- Job: carries one drive wheel of a floor-cleaning robot, with its gearbox and spring, and lets the wheel follow the floor.
- Datum: wheel axis, and the face on which the gearbox sits (inner face).
- Gearbox on the inner face: pilot 50 mm, 3 long; four M5 threads on a 70 circle.
- Bearing housing on the outer face: spigot 50 mm, 5 long; flange 86 across; same four screws, passing through into the gearbox.
- Pivot tube, 28 outside: 122 ahead, 20 below.
- Travel-stop screw, M8: 128 behind, 70 above.
- Spring ledge, 8 thick, on the inner face: underside 35 above, from 42 to 98 behind.
- Fixed plates stand 12 outboard of the inner face.
- Loads: 860 N up at the tread, 46 outboard of the inner face; spring 485 N down, 29 inboard of it.
- Wet floor, detergent. 600 a year.

Everything attaches to one plane, so the arm can be a flat plate: laser-cut S235, which welds to the tube and the ledge and needs no tool at 600 a year.

Gearbox and housing both centre in one bored 50 mm hole. Their spigots take 3 + 5 = 8 mm, so the plate is 10 thick. That leaves 2 mm between them, and 2 to the fixed plates outside.

The outline is two tapered limbs from the axle. A 48 mm radius there backs the 86 mm flange all round. A 24 mm radius at the pivot leaves 10 mm round the tube, and 15 mm is enough at the tapped M8 hole. The rear limb runs behind the spring ledge and gives it a face to be welded to.

Wheel and spring twist the plate the same way: 860 × 41 + 485 × 34 = 52 N m about its mid-plane. At the 48 mm end that is 52,000 / (0.29 × 48 × 10²) = 37 MPa of shear, about a quarter of yield in shear; 0.29 is the factor for a section 4.8 times as wide as it is thick.

The model, in CadQuery:

```python
"""Swing arm.

x = 0 is the plate's mid-plane, 5 from the inner face; y = 0 is at the wheel axis, and ahead is -y; z = 0 is the floor, 100 below the wheel axis.
"""

import math
import cadquery as cq

SIDES = (1, -1)  # the two flanks of a limb
CLEAR = {3: 3.4, 4: 4.5, 5: 5.5, 6: 6.6, 8: 9}  # clearance holes, ISO 273
WHEEL_D = 200
AXLE_Z = WHEEL_D / 2
ARM_T = 10
ARM_PIVOT, ARM_TAIL = (-122, 80), (128, 170)  # the pivot is low, so that braking takes little load off the tread
PIVOT_TUBE_D = 28
PILOT_D = 50
SERVO_PCD = 70
HUB_R = 48


def ring_of(radius, count, start=0, about=(0, 0)):
    turns = [math.radians(start + 360 * k / count) for k in range(count)]
    return [(about[0] + radius * math.cos(t), about[1] + radius * math.sin(t)) for t in turns]


def tapered(a, ra, b, rb):
    """The directions from a round end's centre to its two straight flanks, the flanks' far ends, and the tip."""
    a, b = cq.Vector(*a), cq.Vector(*b)
    along = (b - a).normalized()
    lean = (ra - rb) / (b - a).Length
    flanks = [along * lean + cq.Vector(-along.y, along.x) * (side * math.sqrt(1 - lean**2)) for side in SIDES]
    return flanks, [b + flank * rb for flank in flanks], b + along * rb


SERVO_HOLES = ring_of(SERVO_PCD / 2, 4, 45)

axle = (0, AXLE_Z)
hub = cq.Vector(*axle)
pivot_flanks, pivot_ends, pivot_tip = tapered(axle, HUB_R, ARM_PIVOT, 24)
tail_flanks, tail_ends, tail_tip = tapered(axle, HUB_R, ARM_TAIL, 15)

start = hub + pivot_flanks[0] * HUB_R
below = hub + (pivot_flanks[0] + tail_flanks[1]).normalized() * HUB_R
tail_top = hub + tail_flanks[0] * HUB_R
above = hub + (tail_flanks[0] + pivot_flanks[1]).normalized() * HUB_R

result = (
    cq.Workplane("YZ")
    .workplane(offset=-ARM_T / 2)
    .moveTo(start.x, start.y)
    .threePointArc(below, hub + tail_flanks[1] * HUB_R)
    .lineTo(tail_ends[1].x, tail_ends[1].y)
    .threePointArc(tail_tip, tail_ends[0])
    .lineTo(tail_top.x, tail_top.y)
    .threePointArc(above, hub + pivot_flanks[1] * HUB_R)
    .lineTo(pivot_ends[1].x, pivot_ends[1].y)
    .threePointArc(pivot_tip, pivot_ends[0])
    .close()
    .pushPoints([axle])
    .circle(PILOT_D / 2)
    .pushPoints([(y, AXLE_Z + z) for y, z in SERVO_HOLES])
    .circle(CLEAR[5] / 2)
    .pushPoints([ARM_PIVOT])
    .circle((PIVOT_TUBE_D + 0.2) / 2)
    .pushPoints([ARM_TAIL])
    .circle(8 / 2)
    .extrude(ARM_T)
)
```
